One swinging arm per pole opens and closes a 400 A breaker. Measure from its pivot axis with the contacts closed: "out" toward the contact, "ahead" away from the mounting plate.
- Turns on a 5 mm pin, in a 9.2 mm slot of the crossbar.
- Carries a contact 7.8 × 12 mm, centred 55 mm out, on a seat 2.5 mm ahead.
- A spring plate, 8.8 mm long, is brazed on 13 mm out and 10 mm behind. Its springs push back with 162 N, and about 330 N when thrown.
- A flexible braid's fork is brazed astride the tail, 13.5 to 21.5 mm inward.
- The opening crossbar lifts the arm by its tail, with a heel 6 mm ahead, after 2.5° of free travel.
- A short circuit throws the arm 27° open by itself, to a roof 35 mm ahead. It must stay there: a leaf spring 13.5 mm behind has a window 10.4 mm wide, from 0.6 mm inward to 4.5 mm out.
- 400 A continuous; 180,000 a year.

Everything the arm does lies in one plane, so a single flat profile can carry the current, take the spring plate and latch itself. I blank it from 7.94 mm copper, which runs freely in the 9.2 mm slot, drill the pivot hole to 5.1 mm and silver plate it.

The thinnest section after the braid is at the fork's edge: 11.5 × 7.94 = 91 mm², or 4.4 A/mm² over a short length. Between pivot and contact it is about 107 mm², 3.7 A/mm².

The underside has two flats, one for the spring plate and one for the contact. The springs give 162 × 13 / 55 = 38 N at the contact.

The back is cut at 27°, so a thrown arm lands flat on the roof instead of on a corner. At that angle a tooth under the pivot points straight back and drops 1.2 mm into the leaf's window, so the arm cannot fall shut. The tail's upper edge slopes 2.5°, to lie flat on the crossbar's heel.

CAD program (build123d, mm):

```python
"""Contact arm. About its pivot. Thrown fully open, its back lands on the roof and its tooth drops into the arm catch."""

from math import atan2, cos, degrees, dist, radians, sin
from build123d import *

def step(point, length, angle):
    """The point that lies so far away, at an angle."""
    return point[0] + length * cos(radians(angle)), point[1] + length * sin(radians(angle))


def bearing(start, end):
    return degrees(atan2(end[1] - start[1], end[0] - start[0]))


def turned(point, angle, about=(0, 0)):
    return step(about, dist(about, point), bearing(about, point) + angle)


ROOF = 59
BAR_T = 4.76
BAR_R = 4
LOOP_FLOOR = 4
LOOP_TOP = LOOP_FLOOR + 2 * (BAR_R + BAR_T)
TIP_T, TIP_HALF, CONTACT, ARM_T = 2.5, 6, 157, 7.94
SHAFT = (102, 24)  # the axis of crossbar and arms
BRAID_ARCH = (-25.25, 3)
BRAID_R = 3.75
WIPE = 2.5
BLOW = 27
HEEL = 6
SPRING_SEAT = (13, -10)
LEAF_T = 0.46
LEAF_BED = 10
LEAF_BITE = 1.2
EYE = 5.1
CUT = Mode.SUBTRACT


def outline(corners, holes=()):
    """A polygon, in which a third number rounds that corner, with holes (x, y, diameter)."""
    points = [c[:2] for c in corners]
    if sum(a[0] * b[1] - a[1] * b[0] for a, b in zip(points, points[1:] + points[:1])) < 0:
        points.reverse()
    with BuildSketch() as shape:
        Polygon(*points, align=None)
        for x, y, radius in (c for c in corners if len(c) == 3):
            fillet(shape.vertices().sort_by_distance((x, y, 0))[0], radius)
        for x, y, diameter in holes:
            with Locations((x, y)):
                Circle(diameter / 2, mode=CUT)
    return shape.sketch


def about(middle, half):
    return middle - half, middle + half


def plate(corners, holes, thickness):
    with BuildPart() as piece:
        extrude(outline(corners, holes), thickness)
    return piece.part


ARM_FACE, ARM_TAIL = LOOP_TOP + 2 * TIP_T - SHAFT[1], (BRAID_ARCH[0] + BRAID_R, -2)
LEAF_TOP = LEAF_BED + LEAF_T - SHAFT[1]

roof, tip = ROOF - SHAFT[1], about(CONTACT - SHAFT[0], TIP_HALF + 1.5)
nose, crest, gullet, tooth = (turned(point, -BLOW) for point in
                              ((52, roof), (32.5, roof), (0, LEAF_TOP + 2), (0, LEAF_TOP - LEAF_BITE)))
side = [(*ARM_TAIL, 1), (*gullet, 0.8), tooth, (-2, tooth[1], 6), (6, SPRING_SEAT[1], 6), (20, SPRING_SEAT[1], 6),
        (tip[0], ARM_FACE, 6), (tip[1], ARM_FACE, 1), (*nose, 2), (*crest, 6), (37, 12.5, 10), (20, 7, 10),
        turned((0, HEEL), WIPE), (*turned((ARM_TAIL[0] + 0.3, HEEL), WIPE), 1)]

result = plate(side, [(0, 0, EYE)], ARM_T)
```
